- Anchors the narrow end of a drone's motor pod to its arm, so the pod can't creep or turn.
- Arm: carbon tube, 25 mm outside, 1 mm wall, with one 3.1 mm hole in its side, level with the axis.
- Pod: an upper and a lower shell. Each seats 14 mm from the tube's axis and is held by two M3 screws 12 mm either side of it. The lower one is opened for repairs.
- Screws reach 4 mm past those seats.
- Room: 17 mm each side of the axis, 14 mm each way along the tube.
- Load: about 13 N downward in a hard landing, from the lower shell and the electronics in it.
- Outdoors, near warm electronics. Four per aircraft, 240 a year.

Four screws must find threads close round a thin tube that can't be tapped. I use a printed PA12 ring, 31 x 28 mm and 8 mm along the tube, printed with its bore upright so that it comes out round.

The bore is 25.4 mm, which leaves 0.2 mm all round for glue. Glue alone would leave the angle to chance, so a 3.1 mm side hole lines up with the tube's and takes a 3 mm dowel, glued into the ring because it fits loosely. That sets the place and the angle, and holds if the bond lets go.

Nylon threads wear when a shell is opened often. Each screw gets a brass insert in a 4 mm hole, 4.7 deep. The holes sit beside the crown of the bore, where the corner is thick: about 1 mm remains between hole and bore at the hole's end, and 1.5 to the outside. Over the crown, where no screw pulls, the wall is 1.3 mm.

The part in build123d (millimetres):

```python
"""Neck collar."""

from build123d import *

INSERT_D = 4
INSERT_L = 4
TUBE_D = 25
POD_NECK_PLAY = 0.4
NECK_SCREW = (-111, 12)
COLLAR_T = 8
COLLAR_W = 31
COLLAR_H = 28
DOWEL_HOLE = 3.1
ABOVE = (Align.CENTER, Align.CENTER, Align.MIN)


def pair(place):
    return [place, (place[0], -place[1])]


def facing_forward(x, y, z):
    """A place whose z points along +y, square across the tube, which runs along x."""
    return Pos(x, y, z) * Rot(-90, 0, 0)


with BuildPart() as collar:
    with BuildSketch(Plane.YZ):
        RectangleRounded(COLLAR_W, COLLAR_H, 1)
        Circle((TUBE_D + POD_NECK_PLAY) / 2, mode=Mode.SUBTRACT)
    extrude(amount=COLLAR_T / 2, both=True)
    chamfer([edge for edge in collar.edges().filter_by(GeomType.CIRCLE) if edge.radius > TUBE_D / 2], 0.4)
    with Locations(*((0, v, w * COLLAR_H / 2) for _, v in pair(NECK_SCREW) for w in (-1, 1))):
        Cylinder(INSERT_D / 2, 2 * (INSERT_L + 0.7), mode=Mode.SUBTRACT)
    with Locations(facing_forward(0, 0, 0)):
        Cylinder(DOWEL_HOLE / 2, COLLAR_W, align=ABOVE, mode=Mode.SUBTRACT)

result = collar.part
```
